A slotted optical sensor tells a lift where home is, and every taught height is counted from it, so it must return to the same place after being removed. From the top edge of a deck 9.5 mm thick, the sensor's two M3 fixing holes, 19.6 mm apart, lie 16.5 mm down, and its mounting plane is 1.4 mm outside the deck's vertical end face; its ears are 1.6 mm thick, and its plug, 7.8 mm wide, points outward between them. The only load is a hand pulling that plug. Plan for 300 brackets a year.

Repeatable position comes first, so the bracket has two 2.5 mm dowels between its two M3 screws, all on the mid-height of the deck's end face. The dowel holes are reamed 0.03 mm over size, so the bracket slips off and goes back to the same place.

It is milled from aluminium flat bar, 26 mm wide, 19.8 high and 4.4 thick. The upper 10 mm is a solid bar against the deck. Below it, two legs 5.8 mm wide carry the sensor's ears.

The legs are milled back from the deck side to 3 mm, which puts their face exactly 1.4 mm outside the deck. M3 threads in the legs take the sensor's screws without nuts.

Between the legs is a notch 14.4 mm wide, open at the bottom, through which the plug passes. Its corners have a 1.8 mm radius for the cutter.

CAD program (OpenSCAD, mm):

```openscad
// Sensor bracket.

$fn = 96;
eps = 0.01;

CLEAR_M3 = 3.4;
LEAD_IN = 0.3;
SLIP = 0.03;
DECK_T = 9.5;
BRACKET_W = 26;
BRACKET_T = 4.4;
BRACKET_H = 19.8;
BRACKET_BAR = 10;
LEG_W = 5.8;
LEG_T = 3;
NOTCH_R = 1.8;
BRACKET_SCREWS = [-9.8, 9.8];
BRACKET_DOWELS = [-5, 5];
BRACKET_DOWEL_D = 2.5;
SENSOR_HOLES = [-9.8, 9.8];
SENSOR_DROP = 16.5;
SENSOR_SCREW_D = 3;

// A round hole along +y from its mouth. sink: a countersink's diameter.
module drill(at, d, depth, sink = 0) {
    translate(at) rotate([-90, 0, 0]) {
        translate([0, 0, -eps])
            cylinder(d = d, h = depth + 2 * eps);
        if (sink > 0)
            translate([0, 0, -eps])
                cylinder(r1 = sink / 2 + eps, r2 = d / 2 - 0.1,
                         h = (sink - d) / 2 + 0.1 + eps);
    }
}

module reamed(at, d, depth) {
    drill(at, d, depth, sink = d + 2 * LEAD_IN);
}

module profile() {
    difference() {
        translate([-BRACKET_W / 2, -BRACKET_H])
            square([BRACKET_W, BRACKET_H]);
        translate([0, -BRACKET_H])
            offset(r = NOTCH_R) offset(delta = -NOTCH_R)
                square([BRACKET_W - 2 * LEG_W, 2 * (BRACKET_H - BRACKET_BAR)], center = true);
    }
}

module bracket() {
    difference() {
        translate([0, BRACKET_T, 0])
            rotate([90, 0, 0])
                linear_extrude(BRACKET_T) profile();

        // Thins the legs below the bar
        translate([-BRACKET_W / 2 - eps, -eps, -BRACKET_H - eps])
            cube([BRACKET_W + 2 * eps, BRACKET_T - LEG_T + eps, BRACKET_H - BRACKET_BAR + eps]);

        for (x = SENSOR_HOLES)
            drill([x, BRACKET_T - LEG_T, -SENSOR_DROP], SENSOR_SCREW_D, LEG_T);
        for (x = BRACKET_SCREWS)
            drill([x, 0, -DECK_T / 2], CLEAR_M3, BRACKET_T);
        for (x = BRACKET_DOWELS)
            reamed([x, 0, -DECK_T / 2], BRACKET_DOWEL_D + SLIP, BRACKET_T);
    }
}

bracket();
```
